On our tape packaging machine a 10 mm aluminium arm holds the take-up reel out to the left. It is bolted and dowelled to a rail, and needs a foot that ties its lower edge to the cabinet's deck.

Datum is the deck, and the foot's middle along the machine. The arm's back is upright, with its lower edge 13 mm above the deck. It has two M5 threads right through, 7 mm either side of the middle and 23 mm up. The deck is welded sheet and not flat: shims of 0.3 to 1.7 mm go under the foot, 1 mm nominally. Its two 6 mm holes are 17 mm either side of the middle and 15 mm behind the arm, and are reached from below.

A belt guard hangs 43 mm above the deck, and a motor bracket stands 30 mm left of the middle. Reel, motor and spindle weigh about 40 N, 367 mm to the left. Quantity: 200 a year.

A solid block does this job: 50 mm wide, 31 mm high and 30 mm deep, milled from 6061 plate and anodised black. A folded angle would flex at its bend.

The sole lies 1 mm above the nominal deck, so the shim pack can be made thicker or thinner to suit each weld. Two M5 threads, 12 mm deep, take the deck screws from below. The rail's dowels carry most of the arm's moment. If the foot had to take all of it, 40 N x 367 mm = 14.7 N m over screws 34 mm apart would pull one with 430 N, which an M5 thread in aluminium holds easily.

The arm screws go in from behind. Their 10 mm counterbores are 9 mm deep, which leaves a grip of 21 mm. An M5 x 30 screw then fills 9 mm of the arm's 10 mm and doesn't come out in front.

The part in FreeCAD (millimetres):

```python
"""Arm foot, drawn as seen from the front: x = 0 is its middle, y is the height above the nominal deck,
and z runs forward from its rear face to the arm's back at z = 30."""

import FreeCAD as App
import Part
from FreeCAD import Vector

PITCH = {3: 0.5, 4: 0.7, 5: 0.8, 6: 1, 8: 1.25}
CLEAR = {3: 3.4, 4: 4.5, 5: 5.5, 6: 6.6, 8: 9}
COUNTERBORE = {3: 6.5, 4: 8, 5: 10, 6: 11}
DRILL_POINT = 0.3
LOW_DECK = 120
STAND_W = 50
STAND_T = 30
STAND_PITCH = 17
SHIM_T = 1
ARM_FOOT_X, ARM_FOOT_TOP, ARM_FOOT_SCREW_Z = -241, 152, 143

ARM_FOOT_SCREWS = [(ARM_FOOT_X + d, ARM_FOOT_SCREW_Z) for d in (-7, 7)]


def block(x0, x1, y0, y1, z0, z1):
    return Part.makeBox(x1 - x0, y1 - y0, z1 - z0, Vector(x0, y0, z0))


def drill(shape, places, direction, d, depth):
    for place in places:
        shape = shape.cut(Part.makeCylinder(d / 2, depth, place, direction))
    return shape


def tap_blind(shape, places, direction, m, depth, pitch=None):
    pitch = pitch or PITCH[m]
    core, drilled = (m - pitch) / 2, depth + 3 * pitch
    shape = drill(shape, places, direction, m, depth)
    shape = drill(shape, places, direction, 2 * core, drilled)
    for place in places:
        point = Part.makeCone(core, 0, 2 * DRILL_POINT * core, place + direction * drilled, direction)
        shape = shape.cut(point)
    return shape


def counterbore(shape, places, direction, m, depth, sunk=None):
    shape = drill(shape, places, direction, CLEAR[m], depth)
    return drill(shape, places, direction, COUNTERBORE[m], sunk or m + 0.5)


foot = block(-STAND_W / 2, STAND_W / 2, SHIM_T, ARM_FOOT_TOP - LOW_DECK, 0, STAND_T)

under = [Vector(x - ARM_FOOT_X, y - LOW_DECK, 0) for x, y in ARM_FOOT_SCREWS]
foot = counterbore(foot, under, Vector(0, 0, 1), 5, STAND_T, 9)

front = [Vector(x, SHIM_T, STAND_T / 2) for x in (-STAND_PITCH, STAND_PITCH)]
foot = tap_blind(foot, front, Vector(0, 1, 0), 5, 12)

result = foot
Part.show(result)
```
